Each drive wheel of a cleaning robot has a three-stage spur reducer. This gear takes the motor's motion and passes it to the second stage.

- It turns on a fixed 2 mm steel pin. Along the pin, measured from the case's inboard face, the case floor is at 2.2 mm and the cover at 10.6 mm.
- Motor pinion: acetal, module 0.5, 12 teeth, profile shift +0.3, 13.5 mm from the pin, in the plane 2.6 to 6.2 mm.
- Next wheel: acetal, module 0.6, 48 teeth, profile shift -0.3, 18 mm from the pin, in the plane 6.6 to 10.2 mm.
- The motor runs at 5,600 rpm. The first stage reduces by 3.5 and the second by 4.
- A jammed wheel puts 15 N on the teeth that drive the next wheel.
- The case is greased and closed.
- 120,000 a year.

The centre distances and ratios give the teeth: 42 of module 0.5 toward the motor and 12 of module 0.6 toward the next wheel. Moulding both in one piece saves a joint that would have to carry torque.

Both neighbours are acetal, so I take PA6, which wears less against acetal than acetal does against itself. At 15 N the small teeth see about 15 / (3.6 × 0.6 × 0.3) = 23 MPa, which PA6 bears for a short jam.

The pinion has a shift of +0.3 against undercut, and the wheel -0.3 to match the motor's pinion. The wheel ends at 6.2 mm, 0.4 mm short of the next wheel, which overlaps it. The hub is 8.2 mm long in a space of 8.4, so the gear cannot bind. The bore is 2.1 mm. A recess 1.5 mm deep in the wheel's back thins its web to 2.1 mm, which limits sink and warp.

CAD program (CadQuery, mm):

```python
"""First gear."""

import math
import cadquery as cq

WALL = 2.2
WHEEL, PINION = (0.5, 42), (0.6, 12)  # module and teeth, all spur
SHIFT, BACKLASH = 0.3, 0.2  # in modules
ARM_DEEP = 10.6
NEAR, FAR = (2.6, 6.2), (6.6, 10.2)  # the two planes of gears
PIN = 2


def polar(r, angle):
    return r * math.cos(math.radians(angle)), r * math.sin(math.radians(angle))


def toothed(module, teeth, shift, z0, z1, phase=0):
    """A gear of 20 degrees, with a tooth at the angle phase; each flank is an arc through three points of its involute."""
    press, pitch = math.radians(20), module * teeth / 2
    base, tip, root = pitch * math.cos(press), pitch + module * (1 + shift), pitch - module * (1.25 - shift)
    middle = (base + tip) / 2

    def involute(a):
        return math.tan(a) - a

    def half(r):
        thick = (math.pi / 2 + 2 * shift * math.tan(press) - BACKLASH / 2) / teeth
        return math.degrees(thick + involute(press) - involute(math.acos(min(base / r, 1))))

    gear = cq.Workplane("XY", origin=(0, 0, z0)).moveTo(*polar(root, phase - 360 / teeth + half(root)))
    for k in range(teeth):
        angle = phase + 360 * k / teeth
        gear = (
            gear.lineTo(*polar(root, angle - half(root)))
            .lineTo(*polar(base, angle - half(base)))
            .threePointArc(polar(middle, angle - half(middle)), polar(tip, angle - half(tip)))
            .lineTo(*polar(tip, angle + half(tip)))
            .threePointArc(polar(middle, angle + half(middle)), polar(base, angle + half(base)))
            .lineTo(*polar(root, angle + half(root)))
        )
    return gear.close().extrude(z1 - z0)


# A wheel with the next stage's pinion, on a steel pin.
back, face = NEAR
ends = (WALL + 0.1, ARM_DEEP - 0.1)
hub_d, rim_d = PINION[0] * (PINION[1] - 3), WHEEL[0] * (WHEEL[1] - 8)

# The wheel turns a gap toward its pinion, which lies at -x.
wheel = toothed(*WHEEL, -SHIFT, back, face, 180 + 180 / WHEEL[1])
pinion = toothed(*PINION, SHIFT, face, FAR[1])
hub = cq.Workplane("XY", origin=(0, 0, ends[0])).circle((hub_d - 1) / 2).extrude(ends[1] - ends[0])

# The pocket's walls lean in by 3 degrees toward its floor.
deep = 1.5
lean = deep * math.tan(math.radians(3))
pocket = (
    cq.Workplane("XZ")
    .polyline([
        ((hub_d + 1) / 2, back),
        (rim_d / 2, back),
        (rim_d / 2 - lean, back + deep),
        ((hub_d + 1) / 2 + lean, back + deep),
    ])
    .close()
    .revolve(360, (0, 0, 0), (0, 1, 0))
)
bore = (
    cq.Workplane("XY", origin=(0, 0, ends[0] - 1))
    .circle((PIN + 0.1) / 2)
    .extrude(ends[1] - ends[0] + 2)
)

result = wheel.union(pinion).union(hub).cut(pocket).cut(bore)
```
